Each corner of a 220 kg welding positioner needs a foot that spreads its load on a concrete floor and takes an M8 floor anchor with a 20 mm washer; one design serves all four corners, 1,200 a year. A floor runner, a channel 63 mm wide, stands on the foot on its two flange edges, and the anchor lies 49 mm outboard of the runner's centreline and 65 mm in from its end, where a socket reaches it from above. One foot may carry half the weight of the machine and its 500 kg load, 720 × 9.81 / 2 = 3.5 kN, in a shop with spatter and grinding dust.

The foot has to spread 3.5 kN and leave the anchor reachable beside the runner. A flat plate does both, so it is laser cut from 6 mm S235, which welds readily to the runner, and is painted with the frame.

At 100 mm square it presses on the concrete with 3,500 / 10,000 = 0.35 MPa. It stands out 32.5 mm beyond the runner's side, where bending reaches 0.35 × 32.5² / 2 / 6 = 31 MPa, far below the 235 MPa yield.

The 9 mm holes lie 17.5 mm from the runner's side. That leaves 7.5 mm between washer and channel for the weld and the socket.

There are two holes, 15 mm either side of the plate's middle. The anchor needs only one, but the pair makes the plate symmetrical, so it fits any corner without left and right versions. If the drill meets reinforcement, the other hole is still there.

The model, in CadQuery:

```python
"""Foot."""

import cadquery as cq

SIDES = (-1, 1)  # left, right
CLEAR = {3: 3.4, 4: 4.5, 5: 5.5, 6: 6.6, 8: 9, 10: 11, 12: 13.5, 16: 17.5}  # ISO 273 medium
FOOT = 100
FOOT_T = 6
FOOT_HOLE_X, FOOT_HOLE_Y = 35, 15

result = (
    cq.Workplane("XY")
    .rect(FOOT, FOOT)
    .pushPoints([(FOOT_HOLE_X, s * FOOT_HOLE_Y) for s in SIDES])
    .circle(CLEAR[8] / 2)
    .extrude(FOOT_T)
)
```
